The outer link of a long finger, in one piece with its fingertip, for a prosthetic hand used outdoors. Three go in each hand, 180 a year.

Datum is the middle joint's pin, 4.76 mm across. The inner link holds it between two cheeks of 4.7 mm radius. The slot between them runs from 4.6 mm on one side of the finger's middle to 5.2 mm on the other, where 0.8 mm must stay free for a clip. The inner link is 17 mm wide with a round back. It ends in a saddle, hollow across the finger, over which this part swings: about an axis 10 mm below the pin and 3.1 mm behind it, the saddle's radius is 10.6 mm in the middle and 13.8 mm at the flanks. Open, the finger rests bent by 23°, on a flat seat that passes 5.6 mm from the pin and rises 22° toward the back. From there it closes by 90°.

A 1.2 mm cord closes it and ends in this part. It must pull 4.2 mm from the pin over the first 30°, at up to 360 N. An elastic of up to 2.5 mm opens it, runs behind the pin and also ends here. The tip should end 55 to 65 mm from the pin and bend toward the thumb. It takes a 40 N knock on its pad, sideways or backward, 51 mm up.

The cord's way has to turn inside the part, so I print it from PA12 powder, then ream the 4.85 mm eye.

The eye is 8.8 mm wide, all that the cheeks and the clip leave. A sideways knock gives 40 × 51 = 2.0 N m. Across the bore 5.75 × 8.8² / 6 = 74 mm³ remains, so about 28 MPa nominally, with a higher peak at the bore's edge that must be tested. For that reason the eye, 5.3 mm in radius, hangs on a full neck between two tangent flanks; the back one is the sole that stops the open joint.

A groove with its floor at 3.6 mm makes the eye a drum: with half the cord's thickness the lever is 4.2 mm. A rounded bridge holds the cord down on the drum and turns it up into the passage. That opens in a recess on the back of the bent tip, where the cord is tied to a 3 mm steel pin, pressed into a drilled 2.9 mm hole from the pad. The elastic's knot hides in the same recess.

CAD program (CadQuery, mm):

```python
"""Fingertip link large.

The pin's axis runs along x, at y = 1.4 and z = 1.0 from the origin. z runs up the link to the tip, +y toward its back.
"""

from math import asin, cos, radians, sin, sqrt, tan
import cadquery as cq

GAP = 0.3  # round a printed part in its slot or pocket
SWING_GAP = 0.5  # between a crown and the saddle that it swings over
EDGE = 0.3  # lead-in chamfers
PAST = 25  # how far a cut runs on, to be clear of the piece
DRILL_POINT = 118
CONE_SLOPE = 1 / tan(radians(DRILL_POINT / 2))


class Large:
    width, facet, corner, flank, front = 17, 9, 4.8, 3.2, 6.5
    elastic_y, elastic_hole = 7.2, 3
    rest, shank = 23, 33
    middle_y, eye = 0.9, 8.8
    stops = (4.1, 2.5)
    tip = ((5, 8.9, 8.1, -10.7), (10, 8.8, 5.7, -12.7), (15, 8.5, 2.3, -13.5), (19.5, 7.4, -1.2, -13.1),
           (23, 5.2, -4.2, -11.6), (24.8, 2.6, -6.1, -9.9), (25.4, 0.6, -7.6, -8.4))


SADDLE_R, SADDLE_DROP, SADDLE_HOLLOW_R, SADDLE_PROUD = 10.6, 8.5, 13, 0.1
LINK_HORN_R = 10.5
HORN_Y = 10.2
HORN_DROP = 5.2
BEVEL_TOP, BEVEL_R, BEVEL_HOLLOW_R, TAIL = 13, 6, 30, 2
BEVEL_START, BEVEL_ANGLE = 6, 47  # degrees from the palm facet
PASSAGE_W, PASSAGE_D, PASSAGE_WALL = 7.5, 4.5, 1.1
PAD_HOLE_UP = 9
ELASTIC_KNOT_UP, ELASTIC_KNOT_HOLE_D = 3.5, 2.5  # a cross hole leads the elastic under the fingertip's recess, which hides its knot
RECESS_D, RECESS_Y, RECESS_UP = 7.8, -2.4, 6
CLOSED_ANGLE = 113
MIDDLE_UP = 1.5
EYE_R = 5.3
CHEEK_R = 4.7
SOLE_ANGLE = -70
MIDDLE_FLANK = 175
FLANK_L = 11
RUNNING_BORE = 4.85
CORD_PLAY = 0.05
ANCHOR_HOLE = 2.9
ANCHOR_END = 3.4
GUIDE_D = 4
SLIT_W = 2.4
DRUM_R, DRUM_ANGLES = 3.6, (60, 235)  # the groove runs on past where the cord of an open finger leaves it
BRIDGE_R, BRIDGE_AT, BRIDGE_ANGLE, TUNNEL_W, TUNNEL_SLANT = 3, 9, 103, 2.2, 20  # the cord's way off the drum
ELASTIC_DRUM_R, ELASTIC_WRAP = 4.4, 125  # its groove in the tip link's eye
FINGER_PITCH = 19.5


def polar(r, angle):
    return (r * cos(radians(angle)), r * sin(radians(angle)))


def sector(centre, inner, r, first, last, width):
    """A part of a ring round an axis along x, centred on the link's middle plane."""
    middle = (first + last) / 2
    return (
        cq.Workplane("YZ", origin=centre)
        .moveTo(*polar(inner, first))
        .lineTo(*polar(r, first))
        .threePointArc(polar(r, middle), polar(r, last))
        .lineTo(*polar(inner, last))
        .threePointArc(polar(inner, middle), polar(inner, first))
        .close()
        .extrude(width / 2, both=True)
    )


def loop(points):
    """A smooth closed section through points."""
    return cq.Wire.assembleEdges([cq.Edge.makeSpline(points, periodic=True, parameters=list(range(len(points) + 1)))])


def oval(half, back, pad, fullness, count=24):
    """Points round an oval from pad to back; a fullness over 2 squares it a little."""
    bulge = lambda v: abs(v) ** (2 / fullness) * (1 if v > 0 else -1)
    return [(half * bulge(c), (back + pad) / 2 + (back - pad) / 2 * bulge(s)) for c, s in (polar(1, 360 * k / count) for k in range(count))]


def outline(wire, count=24, proud=0.3):
    """Points round a section at even angles, just outside it: a fine step rings each digit where its rounded end begins."""
    centre = wire.BoundingBox().center
    rim = [wire.positionAt(k / 720) - centre for k in range(720)]
    spots = [max(rim, key=lambda p: p.normalized().dot(cq.Vector(*polar(1, 360 * k / count)))) for k in range(count)]
    return [(centre + p + p.normalized() * proud).toTuple()[:2] for p in spots]


def egg(wire, rows, steps=14):
    """The rounded end of a digit: lofted from the section of its shank, at even steps along curves through the rows."""
    rings = [(0, outline(wire)), *((up, oval(half, back, pad, 2 + 0.25 * (1 - up / rows[-1][0]) ** 2)) for up, half, back, pad in rows)]
    meridians = [
        cq.Edge.makeSpline([cq.Vector(*ring[k], up) for up, ring in rings], parameters=list(range(len(rings))))
        for k in range(len(rings[0][1]))
    ]
    stations = [[line.positionAt((len(rings) - 1) * k / steps, mode="parameter") for line in meridians] for k in range(steps + 1)]
    return cq.Workplane(obj=cq.Solid.makeLoft([loop(station) for station in stations]))


def passage_y(size):
    return PASSAGE_WALL + PASSAGE_D / 2 - size.front


def link_section(size):
    """A round back, two narrow flanks, and a flat facet between round corners on the palm side."""
    half, waist = size.width / 2, size.corner - size.front
    back = waist + size.flank
    inset = half - size.facet / 2
    corner_r = (inset ** 2 + size.corner ** 2) / (2 * inset)  # tangent to the flank
    turn = asin(size.corner / corner_r) / 2
    x, y = half - corner_r + corner_r * cos(turn), waist - corner_r * sin(turn)
    return (
        cq.Workplane("XY")
        .moveTo(half, back)
        .threePointArc((0, back + half), (-half, back))
        .lineTo(-half, waist)
        .threePointArc((-x, y), (-size.facet / 2, -size.front))
        .lineTo(size.facet / 2, -size.front)
        .threePointArc((x, y), (half, waist))
        .close()
    )


def saddle_roll(size, grow=0.0):
    """The hollow roll whose top is a joint's saddle."""
    half, throat = size.width / 2 + GAP, SADDLE_R + grow
    horn = throat + SADDLE_HOLLOW_R - sqrt(SADDLE_HOLLOW_R ** 2 - half ** 2)
    centre = (0, SADDLE_R - SADDLE_PROUD - size.front, -SADDLE_DROP)
    return (
        cq.Workplane("XZ", origin=centre)
        .moveTo(-half, -horn)
        .threePointArc((0, -throat), (half, -horn))
        .lineTo(FINGER_PITCH, -horn)
        .lineTo(FINGER_PITCH, 0)
        .lineTo(-FINGER_PITCH, 0)
        .lineTo(-FINGER_PITCH, -horn)
        .close()
        .revolve(360, (0, 0), (1, 0))
    )


def tip_eye(size):
    """The middle joint's pin, seen from the tip link."""
    c, s = polar(1, size.rest)
    return (0, size.middle_y * c + MIDDLE_UP * s, MIDDLE_UP * c - size.middle_y * s)


def turned(tool, size, angle):
    """A tool of the saddle, turned round the middle joint's pin and seen from the tip link."""
    pin = (0, size.middle_y, MIDDLE_UP)
    return tool.rotate(pin, (1, size.middle_y, MIDDLE_UP), angle).rotate((0, 0, 0), (1, 0, 0), -size.rest)


def bevel_cut(size):
    """The hollow bevel under a link's palm facet."""
    x, y = polar(BEVEL_R, BEVEL_START)
    centre = cq.Vector(x - size.front, y + BEVEL_TOP)
    middle = centre - cq.Vector(*polar(BEVEL_R, (BEVEL_START + BEVEL_ANGLE) / 2))
    end = centre - cq.Vector(*polar(BEVEL_R, BEVEL_ANGLE))
    run = polar(size.width, BEVEL_ANGLE - 90)
    path = (
        cq.Workplane("YZ")
        .moveTo(-size.front, BEVEL_TOP)
        .threePointArc((middle.x, middle.y), (end.x, end.y))
        .lineTo(end.x + run[0], end.y + run[1])
        .wire()
    )
    start = cq.Plane(origin=(0, -size.front, BEVEL_TOP), xDir=(1, 0, 0), normal=(0, *polar(1, BEVEL_START - 90)))
    return cq.Workplane(start).center(0, BEVEL_HOLLOW_R).circle(BEVEL_HOLLOW_R).sweep(path)


def saddle_room(size, horn_r):
    """The room that a saddle takes from the crown that has folded over it."""
    front = (
        cq.Workplane("XY")
        .box(FINGER_PITCH, size.front, PAST, centered=(True, False, False))
        .translate((0, -size.front - SWING_GAP, -SADDLE_DROP + SWING_GAP - PAST))
    )
    return (
        cq.Workplane("YZ", origin=(0, HORN_Y - size.front, -HORN_DROP))
        .circle(horn_r + SWING_GAP)
        .extrude(FINGER_PITCH / 2, both=True)
        .intersect(saddle_roll(size, SWING_GAP))
        .union(front)
    )


def crowned_shank(size):
    """A link's shank. Its crown rests on the back of the saddle when open, and on the saddle's front when closed;
    stops: the degrees by which its back and its front are turned toward the saddle, to meet it."""
    travel = CLOSED_ANGLE - size.rest
    return (
        link_section(size)
        .extrude(size.shank + TAIL)
        .translate((0, 0, -TAIL))
        .cut(turned(saddle_roll(size, SWING_GAP), size, -size.stops[0]))
        .cut(turned(saddle_room(size, LINK_HORN_R), size, size.stops[1] - travel))
        .cut(bevel_cut(size))
    )


def tip_lug(size):
    """The tip link's eye, with its sole out to the link's back."""
    sole, flank = SOLE_ANGLE - size.rest, MIDDLE_FLANK - size.rest
    feet = [cq.Vector(*polar(EYE_R, angle)) for angle in (sole, flank)]
    back = feet[0] + cq.Vector(*polar(FLANK_L, sole + 90))
    front = feet[1] + cq.Vector(*polar(FLANK_L, flank - 90))
    return (
        cq.Workplane("YZ", origin=tip_eye(size))
        .circle(EYE_R)
        .extrude(size.eye / 2, both=True)
        .polyline([(0, 0), (feet[0].x, feet[0].y), (back.x, back.y), (back.x, 1.5 * FLANK_L),
                   (front.x, 1.5 * FLANK_L), (front.x, front.y), (feet[1].x, feet[1].y)])
        .close()
        .extrude(size.eye / 2, both=True)
        .intersect(link_section(size).extrude(PAST, both=True))
    )


def bridge(size):
    """The middle of the round that keeps the cord down on the tip link's eye, and turns it up the link."""
    _, y, z = tip_eye(size)
    dy, dz = polar(BRIDGE_AT, BRIDGE_ANGLE)
    return (0, y + dy, z + dz)


def cord_tunnel(size):
    """The groove in the eye, and the way from there round the bridge and up into the passage."""
    centre = bridge(size)
    rise = (centre[1] + BRIDGE_R + TUNNEL_W - passage_y(size)) / sin(radians(TUNNEL_SLANT)) - GUIDE_D
    slant = cq.Plane(origin=centre, xDir=(0, *polar(1, TUNNEL_SLANT)), normal=(1, 0, 0))
    way_up = (
        cq.Workplane(slant)
        .center(BRIDGE_R + TUNNEL_W / 2, rise / 2)
        .rect(TUNNEL_W, rise)
        .extrude(SLIT_W / 2, both=True)
    )
    return (
        sector(centre, BRIDGE_R, BRIDGE_R + TUNNEL_W, -180, TUNNEL_SLANT, SLIT_W)
        .union(way_up)
        .union(sector(tip_eye(size), DRUM_R, BRIDGE_AT - BRIDGE_R - CORD_PLAY, *DRUM_ANGLES, SLIT_W))
    )


def elastic_groove(size):
    """The groove through the sole, in which the elastic lies on the eye of a bent joint."""
    inside = cq.Workplane("XY").box(PAST, PAST, PAST).translate((0, size.elastic_y - PAST / 2, 0))
    return sector(tip_eye(size), ELASTIC_DRUM_R, FLANK_L, -ELASTIC_WRAP, 0, size.elastic_hole).intersect(inside)


size = Large
_, eye_y, eye_z = tip_eye(size)

link = crowned_shank(size)
for side in (1, -1):  # room for the cheeks
    cheek = cq.Workplane("YZ", origin=(side * size.eye / 2, eye_y, eye_z)).circle(CHEEK_R + GAP).extrude(side * size.width)
    link = link.cut(cheek)

link = link.union(egg(link_section(size).val(), size.tip).translate((0, 0, size.shank)))

# The closing cord's passage on the palm side of the pins.
cord_passage = (
    cq.Workplane("XY", origin=(0, passage_y(size), -PAST))
    .slot2D(PASSAGE_W, PASSAGE_D)
    .extrude(PAST + size.shank + RECESS_UP + EDGE)
)
link = link.cut(cord_passage).union(tip_lug(size))

# it breaks out on the back of the bent tip
elastic_passage = (
    cq.Workplane("XY", origin=(0, size.elastic_y, -PAST))
    .circle(size.elastic_hole / 2)
    .extrude(size.shank + 2 * PAST)
)
knot_hole = (
    cq.Workplane("XZ", origin=(0, size.elastic_y, size.shank + ELASTIC_KNOT_UP))
    .circle(ELASTIC_KNOT_HOLE_D / 2)
    .extrude(size.elastic_y - RECESS_Y)
)
recess = cq.Workplane("XY", origin=(0, RECESS_Y, size.shank + RECESS_UP)).circle(RECESS_D / 2).extrude(PAST)

# The anchor pin's hole runs in from the pad and ends in the drill's point.
r = ANCHOR_HOLE / 2
anchor_hole = (
    cq.Workplane("XY", origin=(0, ANCHOR_END - PAST, size.shank + PAD_HOLE_UP))
    .polyline([(0, 0), (r, 0), (r, PAST), (0, PAST + r * CONE_SLOPE)])
    .close()
    .revolve(360, (0, 0), (0, 1))
)
bore = cq.Workplane("YZ", origin=tip_eye(size)).circle(RUNNING_BORE / 2).extrude(FINGER_PITCH / 2, both=True)

link = (
    link.cut(elastic_passage)
    .cut(elastic_groove(size))
    .cut(knot_hole)
    .cut(recess)
    .cut(anchor_hole)
    .cut(bore)
    .cut(cord_tunnel(size))
)

result = link
```
